Each side of a forklift's carriage has one upright that joins two fork bars to two mast rollers. From the lower roller's axis, the upper one is 410 mm above; both are on studs with Ø24.9 spigots 14 mm long and press fore and aft with 18 kN, 19 mm outside the upright's outer face, while the bars' flat backs are 80 mm ahead, at heights of 14 to 91 and 318 to 395. The lift chain's lug is welded to the upright's inner face and rear edge at heights of 40 to 60; the chain pulls it up with about 11 kN, 62 mm behind the roller axis and 13 mm inside the inner face. At full lift a fixed stop above the upright reaches from behind to 34 mm behind the axis, with its underside at a height of 400, and must catch the carriage before the upper roller climbs the 20 mm left to its rail's end; 300 a year.

Rollers and bars lie in nearly the same plane, so a flat plate links them directly. The roller's 18 kN acts about 53 mm from the bar's middle, which is 0.95 kN·m and under 25 MPa from bending in the plate's own plane. It also acts 29 mm outside the middle of a 20 mm plate: that is 0.52 kN·m, which bends the plate sideways with about 100 MPa over the 77 mm of a bar's back. The chain pulls 78 mm behind the plate's middle and 23 mm inside it, which adds about 20 and 30 MPa. Even if all of these met in one spot, 175 MPa would be about half of the 345 MPa at which S355 yields. I choose 20 mm S355 for the studs: their 14 mm spigots sit in Ø25.2 holes and leave 6 mm for a plug weld.

The front edge is straight, to be welded along the bars' backs. The rear edge stands 48 mm behind the roller axis up to a height of 390, where it steps forward to 30 mm. That step is the shoulder for the stop. It meets it after 10 mm of overtravel, with the roller still 10 mm inside its rail, and the narrower neck above passes 4 mm in front of the stop. The outline is laser-cut, with an R4 corner at the step.

CAD program (build123d, mm):

```python
"""Carriage cheek, the upright between rollers and fork bars.

x runs forward, y up and z through the thickness; the lower roller's axis is at x = 1750, y = 90.
The shoulder behind the upper roller meets the fixed stop before the roller leaves the rail.
"""

import math
from build123d import *

LENGTH = 2950
Z = Vector(0, 0, 1)
LIFT = 3000
STROKE = LIFT / 2
CHANNEL_W = 120
MAST_Y = 1750
MAST_REAR = MAST_Y - CHANNEL_W / 2
INNER_Z = (60, 2020)
CROWN_T = 30
CROWN_Z = INNER_Z[1] - CROWN_T
STUD_SPIGOT = 25
CARRIAGE_ROLLER_Z = (90, INNER_Z[1] - STROKE - 20)
FORK_L = 1040
FORK_T = 40
FORK_Z = 15
FORK_Y = LENGTH - FORK_L
BAR_T = 40
BARS_OVER = 407
LIP_H = 13
BAR_Y, BAR_LOW = FORK_Y - FORK_T - BAR_T, FORK_Z + 76
BAR_TOP = BAR_LOW + BARS_OVER
CARRIAGE_T = 20
TOP_STOP_Y = MAST_REAR + 26
TOP_STOP_R = 4
TOP_STOP_GAP = 10  # over the cheeks' shoulders at full lift


def sin(degrees):
    return math.sin(math.radians(degrees))


def tan(degrees):
    return math.tan(math.radians(degrees))


def rounded_path(points, closed=False):
    """Lines through points (x, y) or (x, y, corner radius)."""
    spots, corners = [Vector(*p[:2]) for p in points], []
    for k, p in enumerate(points):
        here = spots[k]
        if len(p) < 3 or not p[2]:
            corners.append((here, None, here))
            continue
        back, on = (spots[k - 1] - here).normalized(), (spots[(k + 1) % len(spots)] - here).normalized()
        half = back.get_angle(on) / 2
        corners.append((here + back * (p[2] / tan(half)), here + (back + on).normalized() * (p[2] / sin(half) - p[2]), here + on * (p[2] / tan(half))))
    edges = []
    for k, (start, middle, end) in enumerate(corners):
        if middle is not None:
            edges.append(Edge.make_three_point_arc(start, middle, end))
        following = corners[(k + 1) % len(corners)][0]
        if (closed or k < len(corners) - 1) and (following - end).length > 1e-6:
            edges.append(Edge.make_line(end, following))
    return Wire(edges)


def outline(points, plane=Plane.XY):
    """A sketch on the plane through points (x, y) or (x, y, corner radius)."""
    area = sum(a[0] * b[1] - b[0] * a[1] for a, b in zip(points, [*points[1:], points[0]]))
    return plane * Face(rounded_path(points if area > 0 else points[::-1], closed=True))


def bore(spots, way, d, depth):
    add([Solid.make_cylinder(d / 2, depth, Plane(origin=tuple(at), z_dir=tuple(way))) for at in spots], mode=Mode.SUBTRACT)


def holes(spots, d, t=60):
    """Holes through a plate that lies on XY."""
    bore([(x, y, -1) for x, y in spots], Z, d, t + 2)


low, high = CARRIAGE_ROLLER_Z[0] - 35, CARRIAGE_ROLLER_Z[1] + 40
rear, neck, shoulder = MAST_REAR + 12, TOP_STOP_Y + TOP_STOP_R, CROWN_Z - STROKE - TOP_STOP_GAP
with BuildPart() as cheek:
    extrude(outline([(rear, low, 20), (BAR_Y - 20, low), (BAR_Y, BAR_LOW + LIP_H), (BAR_Y, BAR_TOP - LIP_H), (BAR_Y - 30, high, 20), (neck, high, 20),
                     (neck, shoulder, TOP_STOP_R), (rear, shoulder)]), CARRIAGE_T)
    holes([(MAST_Y, z) for z in CARRIAGE_ROLLER_Z], STUD_SPIGOT + 0.2)

result = cheek.part
```
